This piece carries the probe head of an inspection arm and is pulled out 120 mm by hand; two a year, in damp surroundings. Take the spindle axis as x = 0 with the arm toward minus x, and the arm's underside as z = 0: the arm's channel is 64 mm wide from z 8 to 66, runs from x −266 to its mouth at −35, and has a cover with a 56.4 mm slot; an M6 stop screw stands 4 mm above its floor at x −55, and a clamp screw presses from the side at x −122, z 41. The piece holds two 52 x 7 mm bearings from z 7 and z 31, a belt at z 50 to 59 from a 31 mm flanged pulley at x −73.8 (its clutch, 23 mm across at the foot, reaching down to z 42) to a 57 mm one on the spindle, covers at z 5 and 70, and a front cap; the head weighs 9 kg and can be pushed up with 700 N before the clutch slips.

Guide, bearing housing and belt case must stay in line, so they are one block, milled from bar in five set-ups and anodised for sliding.

The tail reaches x −256. At full extension 101 mm is still in the channel, with 0.1 mm of play in width and height. The 80 mm wide head meets the arm's mouth as the inner stop. A groove 6.2 mm wide and 5 mm deep underneath meets the screw as the outer one.

The bearing bore is 52 mm up to z 38.2, leaving 0.2 mm of end float under a 49 mm shoulder.

The belt's loop is too narrow at the motor to lower the clutch in place. A 26 mm wide well therefore lets it drop in 25 mm nearer the spindle, where the loop is wider, and be drawn back. A 4 mm hole drains the well into the stop groove.

A pocket of 96 x 48 x 42 mm in the tail saves 0.5 kg and leaves 8 mm walls for the clamp.

The part in FreeCAD (millimetres):

```python
"""Slide."""

import math
import FreeCAD as App
import Part
from FreeCAD import Vector

inner_circle = 310
outer_circle = 430
arm_w = 80
arm_h = 70
arm_end = 275
channel_w = 64
channel_floor = 8
channel_top = 66
cover_slot_w = 56
slide_stop_x = 255
extension = outer_circle - inner_circle
front_clip_x = -26.5
front_clip_z = (47, 25)
head_clip_x = -21.5
back_clip_z = 15
signal_clip_x = -6
signal_clip_z = 45
slide_tail, slide_play, head_back, head_front = -256, 0.1, arm_end - inner_circle, 32
pad_back = -138
tongue_front = 45
tongue_w = 60
cap_screws = [(39, 13), (39, 57)]
deck_t, belt_floor, belt_room = 5, 46.5, (21, 30)
well_w, well_floor, belt_draw = 26, 40, 25  # the clutch drops into the wide part of the belt's loop, and is drawn back along this well
slide_pocket = (-198, 96, 48, 42, 10)  # middle, length, width, depth, corner
stop_groove_w, stop_groove_h = 6.2, 5
drain_d = 4
belt_centres = 73.8
ball_d = 52
ball_w = 7
ball_z = (7, 31)
ball_float = 0.2
pulley_screw_z = 64
motor_plate_screws = [(x, y) for x in (-130, -117) for y in (-19, 19)]
housing_screws = [(x, y) for x in (-20, 24) for y in (-32, 32)]
bottom_screws = [(x, y) for x in (-29, 26) for y in (-33, 33)]
UP = Vector(0, 0, 1)
DOWN = Vector(0, 0, -1)
WEST = Vector(-1, 0, 0)
NORTH = Vector(0, 1, 0)
SOUTH = Vector(0, -1, 0)
PITCH = {3: 0.5, 4: 0.7, 5: 0.8, 6: 1, 8: 1.25, 10: 1.5, 12: 1.75}


def polar(r, angle, z=0):
    return Vector(r * math.cos(math.radians(angle)), r * math.sin(math.radians(angle)), z)


def level(points, z):
    return [Vector(x, y, z) for x, y in points]


def drilled(d, depth, places, way=DOWN):
    """Like holes that enter at places and run along way."""
    return [Part.makeCylinder(d / 2, depth, p, way) for p in places]


def tapped(d, depth, places, way=DOWN):
    """Blind tapped holes, each with its tap drill running on past the thread."""
    pitch = PITCH[d]
    return drilled(d, depth, places, way) + drilled(round(d - pitch + 0.01, 1), depth + 3 * pitch, places, way)


def block(x0, x1, width, z0, z1):
    """A block that lies evenly about y = 0."""
    return Part.makeBox(x1 - x0, width, z1 - z0, Vector(x0, -width / 2, z0))


def rod(d, z0, z1):
    return Part.makeCylinder(d / 2, z1 - z0, Vector(0, 0, z0))


def loop(a, b, back, front, z, height):
    """A prism with round ends that lies evenly about y = 0. a and b end its straight side, back and front are the tips of its ends."""
    a, b = Vector(a.x, a.y, z), Vector(b.x, b.y, z)
    c, d = Vector(b.x, -b.y, z), Vector(a.x, -a.y, z)
    outline = Part.Wire([
        Part.LineSegment(a, b).toShape(),
        Part.Arc(b, Vector(front, 0, z), c).toShape(),
        Part.LineSegment(c, d).toShape(),
        Part.Arc(d, Vector(back, 0, z), a).toShape()])
    return Part.Face(outline).extrude(UP * height)


def wrap(small, large, z, height):
    """The room round a circle at the probe motor and one at the spindle."""
    lean = math.degrees(math.asin((large - small) / belt_centres))
    a, b = polar(small, 90 + lean) - Vector(belt_centres, 0, 0), polar(large, 90 + lean)
    return loop(a, b, -belt_centres - small, large, z, height)


def slot(x0, x1, width, z, height):
    """A slot whose ends are centred on x0 and x1."""
    r = width / 2
    return loop(Vector(x0, r, 0), Vector(x1, r, 0), x0 - r, x1 + r, z, height)


stop_groove_l = extension + stop_groove_w + 2
stop_groove_x = slide_stop_x - inner_circle - extension - 3 + stop_groove_l / 2
slide_top_holes = tapped(4, 10, level(motor_plate_screws + housing_screws, arm_h))
slide_under_holes = tapped(4, 13, level(bottom_screws, deck_t), UP)
slide_side_holes = []
for side in (-1, 1):
    slide_side_holes += tapped(4, 12, [Vector(x, side * tongue_w / 2, z) for x, z in cap_screws], Vector(0, -side, 0))
slide_clip_holes = (
    tapped(3, 6, [Vector(front_clip_x, -arm_w / 2, z) for z in front_clip_z], NORTH)
    + tapped(3, 6, [Vector(head_clip_x, arm_w / 2, back_clip_z), Vector(signal_clip_x, arm_w / 2, signal_clip_z)], SOUTH))
drain_z = channel_floor + stop_groove_h
drain_hole = drilled(drain_d, well_floor - drain_z, [Vector(-belt_centres, 0, drain_z)], UP)
well_ends = (-belt_centres - 1, belt_draw - belt_centres + 1)
slide_key_hole = drilled(7, tongue_front - belt_room[1] + 1, [Vector(tongue_front, 0, pulley_screw_z)], WEST)  # reaches the pulley's set screw

slide = block(slide_tail, head_back, channel_w - slide_play, channel_floor, channel_top - slide_play)
slide = slide.multiFuse([
    block(pad_back, head_back, cover_slot_w - slide_play, channel_floor, arm_h),
    block(head_back, head_front, arm_w, deck_t, arm_h),
    block(head_front, tongue_front, tongue_w, deck_t, arm_h)]).removeSplitter()

middle, length, width, depth, corner = slide_pocket
pocket = block(middle - length / 2, middle + length / 2, width, channel_top - depth, channel_top)
pocket = pocket.makeFillet(corner, [e for e in pocket.Edges if abs(e.Length - depth) < 1e-6])

stop_groove_reach = (stop_groove_l - stop_groove_w) / 2
rooms = [
    pocket,
    wrap(*belt_room, belt_floor, arm_h),
    slot(*well_ends, well_w, well_floor, arm_h),
    rod(ball_d, 0, ball_z[1] + ball_w + ball_float),
    rod(ball_d - 3, 0, belt_floor),
    Part.makeCone(ball_d / 2 + 0.5, ball_d / 2, 0.5, Vector(0, 0, deck_t)),
    slot(stop_groove_x - stop_groove_reach, stop_groove_x + stop_groove_reach, stop_groove_w, channel_floor, stop_groove_h)]
holes = slide_top_holes + slide_under_holes + slide_side_holes + slide_clip_holes + slide_key_hole + drain_hole
for tool in rooms + holes:
    slide = slide.cut(tool)

result = slide
Part.show(result)
```
